In a dry-type transformer coil, the outer half of the low-voltage winding is 15 turns of aluminium foil with paper between them. This part fills out the coil beyond each edge of that foil.

- The foil is wound to a thickness of 10 mm, round an oval of 120 x 192 mm with 15 mm corners. The packing must end flush with it inside and outside, so that the next layers lie flat.
- A 2 mm insulating barrier touches it at the sides, and will be cut level with its outer end. The high-voltage winding beyond the barrier starts level with the foil's edge.
- Creepage between the two windings, round the barrier's end: at least 25 mm.
- Blocks press on the coil's ends with up to 1 kN at each of four corners; the packing takes its share.
- Core yokes and a lead lie 22 mm beyond the foil's edge. Stay 8 mm clear of them.
- Windings average 190 °C, with hot spots to 220 °C.
- 12,000 a year.

Creepage sets the height. Away from the leads, the path runs up the packing, over the 2 mm barrier and down an equal distance to the high-voltage winding. At 12 mm high that is 12 + 2 + 12 = 26 mm; at 11 mm it would be 24, below the 25 required. The yokes and the lead remain 10 mm away.

The packing is aramid strip, wound in beside the foil as the coil is made. Aramid stands the 220 °C hot spots. Because strip and foil build up together, the packing comes out as thick as the winding, 10 mm, whatever the tension does to the foil. A ring cut beforehand would have to match a thickness that varies, and would need a joint to go on.

The result is a closed oval ring, 120 x 192 mm inside and 140 x 212 mm outside. Its corners share one centre, with radii of 15 and 25 mm, so the wall is even all round. Wound solid, it passes the blocks' pressure on to the foil's edge.

The model, in CadQuery:

```python
"""LV edge packing B. The origin is the middle of the ring, 6 mm beyond the foil's edge."""

import cadquery as cq

LEG_W, STACK = 90, 116  # the section of legs and yokes
LV_BUILD = 10
TURN_PITCH = 12
LEG_LINER_T = 2
FORMER_T = 2
COIL_PLAY = 1  # a side, so that a coil drops over its lined leg
DUCT = 10
WEDGE_T = 6
PACKING_H = TURN_PITCH
FORMER_IN = cq.Vector(LEG_W / 2 + LEG_LINER_T + COIL_PLAY, STACK / 2 + WEDGE_T)
FORMER_OUT = FORMER_IN + cq.Vector(FORMER_T, FORMER_T)
LV_IN = FORMER_OUT + cq.Vector(0, DUCT)
BUILD_INS = [LV_IN, LV_IN + cq.Vector(LV_BUILD, LV_BUILD + DUCT)]
BUILD_OUTS = [inner + cq.Vector(LV_BUILD, LV_BUILD) for inner in BUILD_INS]


def oval(half, height):
    """One surface of a coil: flat over the leg's width, with round corners."""
    return (
        cq.Workplane("XY")
        .box(2 * half.x, 2 * half.y, height)
        .edges("|Z")
        .fillet(half.x - LEG_W / 2)
    )


build = 1
height = PACKING_H

# its turns are drawn as the room that they fill
sleeve = oval(BUILD_OUTS[build], height).cut(oval(BUILD_INS[build], height))

result = sleeve
```
